- Links two drives at a mannequin's hip: one spreads the leg, the next swings it. Their axes cross at the hip's centre, the datum.
- Spread drive: output face 38 mm behind the datum, facing forward. It has four M4 threads on a 24 mm circle, a 10 mm pilot 2 mm high, and a 4 mm pin 4 mm high on the same circle.
- Swing drive: 56 mm across, axis sideways, rear face 39 mm inboard of the datum, with four M4 threads on a 48 mm circle.
- Each drive can give 36 N m at its peak; the leg hangs on the swing drive.
- Motion ±23° with the spread drive.
- Twenty a year, the same piece for left and right.

Two faces at right angles, joined round one corner of a drive, ask for an angle bracket. At twenty a year it is laser-cut and folded once, which wastes far less than milling it from a block.

Either drive's peak twists one flange. At the first pair of screws 41 of the 50 mm width remain: 3 × 36,000 / (41 × 5²) = 105 MPa of shear. S355 yields in shear at about 205 MPa. At 3 mm thickness it would be 293 MPa, so the sheet is 5 mm, with a 5 mm inside bend.

The hole for the 4 mm pin is reamed, because the pin clocks the bracket and bears the spread torque. The pilot has 0.2 mm of play and only guides. The rear flange has a 24 mm hole in its middle. Free corners are rounded 8 and 16 mm.

CAD program (CadQuery, mm):

```python
"""Hip cross. From the spread drive's output round to the back of the swing drive's case."""

import cadquery as cq

CLEARANCE = {3: 3.4, 4: 4.5, 5: 5.5, 6: 6.6, 8: 9, 10: 11}
SLIP = 0.2  # round a pilot that only guides

# What locates a piece on a drive's output: a pilot in the middle, and one pin that clocks it and bears the peak torque.
PILOT = 10
PIN = 4
PIN_AT = 12

DRIVE_NOSE = 7
BRAKED_LENGTH = 72

YOKE_T = 5
YOKE_BACK = 45
BEND_R = 5
HIP_SPREAD = YOKE_BACK - DRIVE_NOSE
HIP_SWING = 33

# Sheet with a square bend
END_X, END_Y = 19, -25
OUTER_X, OUTER_Y = HIP_SWING - BRAKED_LENGTH - YOKE_T, HIP_SPREAD
INNER_X, INNER_Y = OUTER_X + YOKE_T, OUTER_Y - YOKE_T
BEND_X, BEND_Y = INNER_X + BEND_R, INNER_Y - BEND_R

cross = (
    cq.Workplane("XY")
    .moveTo(END_X, OUTER_Y)
    .lineTo(BEND_X, OUTER_Y)
    .tangentArcPoint((OUTER_X, BEND_Y), relative=False)
    .lineTo(OUTER_X, END_Y)
    .lineTo(INNER_X, END_Y)
    .lineTo(INNER_X, BEND_Y)
    .tangentArcPoint((BEND_X, INNER_Y), relative=False)
    .lineTo(END_X, INNER_Y)
    .close()
    .extrude(25, both=True)
)
cross = cross.edges("|X").edges("<Y").fillet(8)
cross = cross.edges("|Y").edges(">X").fillet(16)

spread_holes = (
    cq.Workplane("XZ", origin=(0, HIP_SPREAD, 0))
    .circle((PILOT + SLIP) / 2)
    .moveTo(PIN_AT, 0)
    .circle(PIN / 2)
    .polarArray(PIN_AT, 45, 360, 4)
    .circle(CLEARANCE[4] / 2)
    .extrude(YOKE_T)
)
swing_holes = (
    cq.Workplane("YZ", origin=(OUTER_X, 0, 0))
    .circle(24 / 2)
    .polarArray(24, 45, 360, 4)
    .circle(CLEARANCE[4] / 2)
    .extrude(YOKE_T)
)

result = cross.cut(spread_holes).cut(swing_holes)
```
